A toothed belt 18 mm wide runs round an idler pulley at up to 1,000 rpm and must not wander off its ends. Design the guide disc for one end; 800 are needed a year.

The pulley's teeth are 19 mm long and 24.3 mm across their tips, and the belt's back runs at 27.8 mm diameter. At each end a plain hub, 18 mm in diameter, stands out 2.5 mm from the teeth. A thrust washer, 22 mm across, runs against the hub's end and has to find a level face there. The yoke's cheek is 2.8 mm beyond the hub. Side forces from the belt are small, but its edge will rub now and then, and there is no room for screws.

The belt has 0.5 mm of room each side, so its edge will touch the disc now and then. The disc must stand above the belt and must not catch it as it runs in.

I take 30 mm outside, 1.1 mm above the belt's back. The face is flat out to 25 mm, just past the tooth tips, so it seats squarely on the teeth's end. From there it falls away by 0.5 mm to the rim and leads the belt in.

The disc is 2.5 mm thick, level with the hub's end, so the thrust washer runs on both. Its bore is 18.03 mm, a close slip fit on the hub for bonding, with a 0.3 mm bevel that clears the hub's corner.

Turning 6061 bar cuts the flare, the face and the bore in one chucking, so the face runs true.

CAD program (CadQuery, mm):

```python
"""Idler flange."""

import cadquery as cq

MAIN_W = 18
IDLER_W = 24
IDLER_LEAD_IN = 0.3
IDLER_HUB_D, FLARE_D, FLARE = 18, 25, 0.5  # the flanges' seats; their faces fall away outside the teeth
PULLEY_W = MAIN_W + 1
DRIVE_FLANGE_D = 30
SLIP = 0.03

bore, rim, thick = (IDLER_HUB_D + SLIP) / 2, DRIVE_FLANGE_D / 2, (IDLER_W - PULLEY_W) / 2

result = (
    cq.Workplane("XZ")
    .polyline([
        (bore, IDLER_LEAD_IN),
        (bore + IDLER_LEAD_IN, 0),
        (FLARE_D / 2, 0),
        (rim, FLARE),
        (rim, thick),
        (bore, thick),
    ])
    .close()
    .revolve(360, (0, 0, 0), (0, 1, 0))
)
```
